The wafer handler's frame carries a cassette lift on each side, near its open end. Each side needs two diagonals to stiffen it: one from the ledge under the lift up to the end post, one from the top rail down to the same post. I want one shape for all four, so 80 a year.

Heights are from the ledge's top face. The top rail is 50 mm high with its middle at 667 mm. The post is 50 mm wide. Both diagonals start 220 mm from the post's near edge.

Post and rail are mild steel tube with their inner faces in one plane, and the ledge projects 50 mm inward from it. The diagonals go inside that plane. The lift's platforms travel past only 22 mm further in, and the lift's shelf begins there too.

A lift can load its ledge with 170 N when it stalls, besides its weight. The place is dry.

Depth decides the section. Only 22 mm are free between the frame and the moving platforms, so I use 30 x 20 x 2 mm mild steel tube with its 20 mm side across. That leaves 2 mm.

The tube rises at 51 degrees and is 394 mm long on its centreline. One end is cut level, the other upright. The level end stands on the ledge; turned over, the same piece laps the top rail. The upright end laps 28 mm of the post.

At 51 degrees each brace climbs 248 x tan 51° = 306 mm. Between the two ends on the post that leaves 667 - 2 x 306 = 55 mm from middle to middle. Each end is 48 mm high, so about 7 mm remain for the welds.

Strength is no issue: if one brace takes a stalled lift alone, 170 / sin 51° = 219 N on 177 mm² adds 1.2 MPa. Two saw cuts make it, and it is powder-coated with the frame.

CAD program (FreeCAD, mm):

```python
"""Brace."""

import math
import FreeCAD as App
import Part
from FreeCAD import Vector

HANDLER_END = 2150
TUBE_H, TUBE_WALL, TUBE_R = 20, 2, 3  # frame tube
BRACE_ANGLE = 51
BRACE_X = 1880
BRACE_W = 30


def rounded_bar(width, depth, length, radius):
    """A bar centred on the z axis, its long edges rounded."""
    bar = Part.makeBox(width, depth, length, Vector(-width / 2, -depth / 2, 0))
    return bar.makeFillet(radius, [e for e in bar.Edges if abs(e.Length - length) < 1e-6])


run = HANDLER_END - TUBE_H - BRACE_X - 2
length = run / math.cos(math.radians(BRACE_ANGLE)) + 60

tube = rounded_bar(BRACE_W, TUBE_H, length, TUBE_R).cut(
    rounded_bar(BRACE_W - 2 * TUBE_WALL, TUBE_H - 2 * TUBE_WALL, length, 1)
)
tilt = App.Rotation(Vector(0, 1, 0), 90 - BRACE_ANGLE)
tube = tube.transformed(App.Placement(tilt.multVec(Vector(0, 0, -30)), tilt).toMatrix())

# both ends mitred
brace = tube.common(Part.makeBox(run + 50, 2 * TUBE_H, 2 * run, Vector(-50, -TUBE_H, 0)))

result = brace
Part.show(result)
```
